Three lifting legs pass through the plywood deck of an instrument cart, and this piece ties each leg to the deck. Take the leg's axis as origin and the deck's top as z = 0. A 28 mm rod slides through a 44 mm hole in the deck. Above the piece stands the leg's 60 mm collar, with four M5 threads on a 44 mm circle at 45 degrees. The deck and the steel frame under it have two 6.6 mm holes at x = ±44, y = -16 mm, and the deck ends at y = -38 mm.

A bought wiper, 28 x 36 x 5 mm, must sit right under the collar to keep mud off the rod. On the road the piece presses on the deck with up to 960 N. Six are needed a year, for outdoor use.

This plate has to bridge a 44 mm hole and spread the leg's load over wood. At 110 x 64 mm it presses on the plywood with 960 N / 5,500 mm², about 0.2 MPa, and it stops 6 mm short of the deck's edge.

Four M5 screws come up from below into the collar. Their heads are countersunk, because the underside must lie flat on the deck. Two M6 bolts go down through deck and frame, clear of the collar.

The wiper drops into a 36 mm recess, 5 mm deep, in the top. The collar closes it, so it needs no ring of its own. Below it the hole narrows to 30 mm, which holds the wiper and clears the rod by 1 mm all round. With 13 mm of thickness, 8 mm remains under the recess.

6061 resists the wet without paint. The plate is milled from a block, wiper side first.

The part in CadQuery (millimetres):

```python
"""Leg plate."""

import cadquery as cq

CLEAR = {2.5: 2.9, 3: 3.4, 4: 4.5, 5: 5.5, 6: 6.6, 8: 9}
LEG_INSET = 38
BOLT_LINE = 22
ROD_D = 28
LEG_PLATE_L, LEG_PLATE_W, LEG_PLATE_T, LEG_PLATE_BOLT = 110, 64, 13, 44
WIPER_D = 36
WIPER_T = 5
COLLAR_PCD = 44

LEG_PLATE_BOLTS = [(x, BOLT_LINE - LEG_INSET) for x in (-LEG_PLATE_BOLT, LEG_PLATE_BOLT)]

result = (
    cq.Workplane("XY")
    .box(LEG_PLATE_L, LEG_PLATE_W, LEG_PLATE_T, centered=(True, True, False))
    .edges("|Z")
    .fillet(8)
    .faces(">Z")
    .workplane(origin=(0, 0, LEG_PLATE_T))
    .cboreHole(ROD_D + 2, WIPER_D, WIPER_T)
    .faces(">Z")
    .workplane(origin=(0, 0, LEG_PLATE_T))
    .pushPoints(LEG_PLATE_BOLTS)
    .hole(CLEAR[6])
    .faces("<Z")
    .workplane(origin=(0, 0, 0))
    .polarArray(COLLAR_PCD / 2, 45, 360, 4)
    .cskHole(CLEAR[5], 2 * 1.12 * 5, 90)
)
```
